Two levers in a circuit breaker's spring mechanism end their swing against round steel posts. Each post needs a soft cover that takes the blow.

- Post: 16 mm in diameter, standing between two steel plates 80 mm apart. The cover goes on before the second plate.
- The levers are 12 and 8 mm wide and strike 21 to 33 mm from the rear plate. Each has a straight edge that should come to rest 14 mm from the post's axis.
- Worst blow: 5 J, to be stopped within 3 mm.
- 10,000 blows, -40 to +40 °C, some grease about.
- The cover must stay in place by itself.
- Quantity: 6,000 a year.

A plain sleeve of polyurethane tube, 95 Shore A, is enough. It stands grease and repeated blows better than most rubbers, and cutting to length is the only work.

The outside is 28 mm, which puts the lever's edge about 14 mm from the axis. The bore is 15.5 mm, so the sleeve is stretched onto the 16 mm post and grips it without glue.

I make it 79 mm long, nearly the full gap. A short ring would use less rubber but could creep away from the lever; this one has nowhere to go. The missing millimetre keeps the plates from pinching it when they are bolted up.

About 6 mm of rubber lies under the blow, so 3 mm of give squeezes it by half. Whether that stops 5 J depends on the hardness. Squeezed so far, the 12 mm lever beds on a patch about 17 mm across. I reckon that 80 Shore A (modulus about 9 MPa) then takes up only some 2 J, and 95 Shore A (about 40 MPa) some 8 J, so a softer tube must not be used. A trial blow at +40 °C, where the rubber is softest, has to confirm this. Its life at -40 °C has to be tested.

The part in FreeCAD (millimetres):

```python
"""Buffer."""

import FreeCAD as App
import Part
from FreeCAD import Vector

PLATE_GAP = 80
BUFFER_D = 28
BUFFER_BORE = 15.5

outside = BUFFER_D
bore = BUFFER_BORE
length = PLATE_GAP - 1

result = Part.makeCylinder(outside / 2, length).cut(Part.makeCylinder(bore / 2, length))
Part.show(result)
```
